Two openings in the hood's sides, 300 mm long and 130 mm high with 12 mm corners, give access to the water traps and the oil filler. Each needs a cover that the operator can take off on site without tools.

The hood is 2 mm sheet. It has M5 nuts pressed in on the opening's centreline, 163 mm either side of its middle; knurled screws go into them. The pump motor and charger behind warm the space, so each cover must pass air through at least 60 cm². Nothing thicker than 12 mm may get in. Splashes may, as the units inside are sealed. There is no load except knocks. 400 a year.

A flat cover is enough here, as the hood side behind it is flat and stiff. I cut it by laser from 2 mm DC01 and powder coat it, with no bends and no hinge.

At 350 × 160 mm it overlaps the opening by 25 mm at the ends, where the screws sit, and by 15 mm above and below. Two 5.5 mm holes match the M5 nuts.

Air passes through eight upright slots, 10 × 90 mm with round ends. Each opens 8.8 cm², so together they give 70 cm². The 10 mm width stays under the 12 mm allowed. The slots stand 30 mm apart, which leaves 20 mm of metal between them, and they all lie inside the opening, so the hood's edge covers none of them.

The part in build123d (millimetres):

```python
"""Hood hatch."""

from math import radians, sin, tan
from build123d import *

THICK_PLATE = 15
HEAVY_PLATE = 20
SHEET = 2
HATCH = (350, 160)
HATCH_SCREWS = [(-163, 0), (163, 0)]


def upward(sides):
    face = Face(Wire(sides))
    return face if face.normal_at().Z > 0 else -face


def outline(*corners):
    """A sketch through corners (x, y) or (x, y, radius)."""
    points, turns = [Vector(*c[:2]) for c in corners], []
    for k, (corner, p) in enumerate(zip(corners, points)):
        a, b = (points[k - 1] - p).normalized(), (points[(k + 1) % len(points)] - p).normalized()
        r, half = corner[2] if len(corner) > 2 else 0, radians(a.get_angle(b)) / 2
        turns.append((p + a * (r / tan(half)), p + (a + b).normalized() * (r / sin(half) - r), p + b * (r / tan(half))) if r else (p,))
    sides = []
    for turn, following in zip(turns, turns[1:] + turns[:1]):
        if len(turn) == 3:
            sides.append(Edge.make_three_point_arc(*turn))
        if (turn[-1] - following[0]).length > 1e-6:
            sides.append(Edge.make_line(turn[-1], following[0]))
    return upward(sides)


def oblong(w, h, r=0, centre=(0, 0)):
    return outline(*[(centre[0] + sx * w / 2, centre[1] + sy * h / 2, r) for sx, sy in ((-1, -1), (1, -1), (1, 1), (-1, 1))])


def holes(d, *points):
    """Through holes along z."""
    with Locations(*[tuple(p) for p in points]):
        Hole(d / 2, 1000)


def window(sketch, depth=THICK_PLATE + HEAVY_PLATE):
    extrude(sketch, depth, both=True, mode=Mode.SUBTRACT)


with BuildPart() as p:
    extrude(oblong(*HATCH, 12), SHEET)
    holes(5.5, *HATCH_SCREWS)
    for k in range(8):
        window(oblong(10, 90, 5, (30 * (k - 3.5), 0)))  # vents

result = p.part
```
